On a small snow-clearing robot, each driven wheel sits on a trailing arm, and this part holds the arm's pivot under a cross beam. Counted from the centre line of the beam's underside, the beam is 30 mm wide fore and aft, with one slot for M6 nuts along its middle. A 4 mm steel plate on its front face, 15 to 19 mm ahead of that line, must be joined to this part. The pivot is a 10 mm shoulder pin parallel to the beam, 48 mm down; the arm's eye has a radius of 24 mm and is 69 mm wide over its bushes. The wheel, 155 mm outboard of the eye's middle, pushes with 330 N at full thrust and carries 240 N of weight, in salt and slush. Sixty are needed a year.

The wheel's offset matters more than its thrust. Spread over two leaves 75 mm apart, 330 N becomes 165 + 330 × 155 / 75 = 850 N on one of them, so the pin needs support on both sides of the eye.

A U bent from 5 mm S355 does this in one piece: laser-cut, folded, then drilled and reamed in a jig, so that both pin holes line up. The gap is 70 mm, which leaves 0.5 mm beside each bush. At the web a leaf sees 850 × 43 = 37 N m across its 38 mm width, about 30 MPa. The weight, 240 × 155 / 75 = 500 N on each leaf, bends the web at its screws to about 70 MPa.

The 38 mm also brings the web's front edge flush with the plate on the beam, ready for a weld. Two M6 holes, 19 mm either side of the middle, meet the slot; the screw heads keep about 15 mm from the eye.

The part in CadQuery (millimetres):

```python
"""Arm fork."""

import cadquery as cq

CLEAR = {3: 3.4, 4: 4.5, 5: 5.5, 6: 6.6, 8: 9, 10: 11, 12: 13}
BAR = 30
THICK_BEND = 1.5  # inside radius over thickness, in 5 mm plate
BEAM_TOP = -145
BEAM_UNDER = BEAM_TOP - 2 * BAR
PIN = 10
BUSH_FLANGE = 2
EYE_GAP = BUSH_FLANGE + 0.5
ARM_Z = -253
CASE_BACK = -33
LID_BOSS = 32
LID_PIVOT = LID_BOSS
FORK_T = 5
FORK_W = 38
FORK_SCREW = 19
FORK_GAP = LID_PIVOT - CASE_BACK + 2 * EYE_GAP


def bent_block(width, top, bottom, radius):
    """A block across the fork, with its two upper edges rounded."""
    return (
        cq.Workplane("XY", origin=(0, 0, bottom))
        .box(FORK_W, width, top - bottom, centered=(True, True, False))
        .edges("|X and >Z")
        .fillet(radius)
    )


wide, drop = FORK_GAP / 2 + FORK_T, ARM_Z - BEAM_UNDER
bend = THICK_BEND * FORK_T

fork = bent_block(2 * wide, 0, drop, bend + FORK_T).cut(bent_block(FORK_GAP, -FORK_T, drop, bend))

# round ends of the two legs
for y in (wide, FORK_T - wide):
    fork = fork.union(cq.Workplane("XZ", origin=(0, y, drop)).circle(FORK_W / 2).extrude(FORK_T))

# pin bore through both legs
fork = fork.cut(cq.Workplane("XZ", origin=(0, 0, drop)).circle(PIN / 2).extrude(wide + 1, both=True))

# screw holes in the web
fork = fork.cut(
    cq.Workplane("XY")
    .pushPoints([(0, FORK_SCREW), (0, -FORK_SCREW)])
    .circle(CLEAR[6] / 2)
    .extrude(10, both=True)
)

result = fork
```
